Two intermediate gears in a small carriage's drive each turn on a fixed pin. The pins also carry the steel plate on which the gearmotor hangs, and set its distance from the housing wall.

Measured along the pin from the wall's face:
- Wall: aluminium, with a bore of 8 mm, 3 deep, chamfered to 8.6 at its mouth, and an M5 thread beyond it.
- Motor plate: 3 thick, near face at 9.5, with a bore of 8 in line. An M5 screw passes through plate and pin into the wall.
- Gear: brass, 9 wide, bore 14, at about 6 rpm, greased.
- Load from the teeth: up to 1,000 N across the pin when the drive stalls.
- The pin must place the plate squarely and accurately.
- 2,400 a year.

Everything about the pin is round, so it is turned complete from free-cutting steel bar.

The journal is 13.95 mm across, a running fit in the gear's 14 mm bore. At 1,000 N the pressure is 1,000 / (14 x 9), about 8 MPa, which is light for greased brass at 6 rpm. The journal is 9.5 mm long, so the 9 mm gear keeps 0.5 mm of end play when the screw is tight.

A spigot of 7.97 mm at each end, 2.5 long, centres the pin in wall and plate. Both spigots are shorter than their bores, so the shoulders take the clamping force and set the plate's distance. The shoulder at the aluminium wall bears on about 86 mm², where a screw force of 4 kN presses with 47 MPa.

A 5.5 mm hole lets the M5 screw through. Both ends are alike, so the pin cannot go in the wrong way round.

The part in build123d (millimetres):

```python
"""Idler pin."""

from build123d import *

WALL_Y = 28
MOTOR_Y = 15.5
MOTOR_PLATE_T = 3
IDLER_BORE = 14
SPIGOT_D = 8
SPIGOT_L = 2.5
RUN = 0.05
CLEAR = {3: 3.4, 4: 4.5, 5: 5.5, 6: 6.6, 10: 10.5}
LEAD_IN = 0.3


def outline(corners):
    """A sketch through corners (x, y), or (x, y, radius) where they are rounded."""
    with BuildSketch() as sketch:
        Polygon(*[c[:2] for c in corners], align=None)
        for x, y, radius in (c for c in corners if len(c) == 3):
            fillet(sketch.vertices().sort_by_distance((x, y, 0))[0], radius)
    return sketch.sketch


def turn(profile, mode=Mode.ADD):
    """Revolves (radius, z) corners about Z."""
    revolve(Plane.XZ * outline(profile), Axis.Z, mode=mode)


IDLER_PIN_L = WALL_Y - MOTOR_Y - MOTOR_PLATE_T
SPIGOT_FIT = SPIGOT_D - 0.03
_spigot, _journal = SPIGOT_FIT / 2, (IDLER_BORE - RUN) / 2
IDLER_PIN_PROFILE = [(CLEAR[5] / 2, -SPIGOT_L), (_spigot - LEAD_IN, -SPIGOT_L), (_spigot, LEAD_IN - SPIGOT_L), (_spigot, 0), (_journal - 0.2, 0), (_journal, 0.2),
                     (_journal, IDLER_PIN_L - 0.2), (_journal - 0.2, IDLER_PIN_L), (_spigot, IDLER_PIN_L), (_spigot, IDLER_PIN_L + SPIGOT_L - LEAD_IN),
                     (_spigot - LEAD_IN, IDLER_PIN_L + SPIGOT_L), (CLEAR[5] / 2, IDLER_PIN_L + SPIGOT_L)]

with BuildPart() as pin:
    turn(IDLER_PIN_PROFILE)

result = pin.part
```
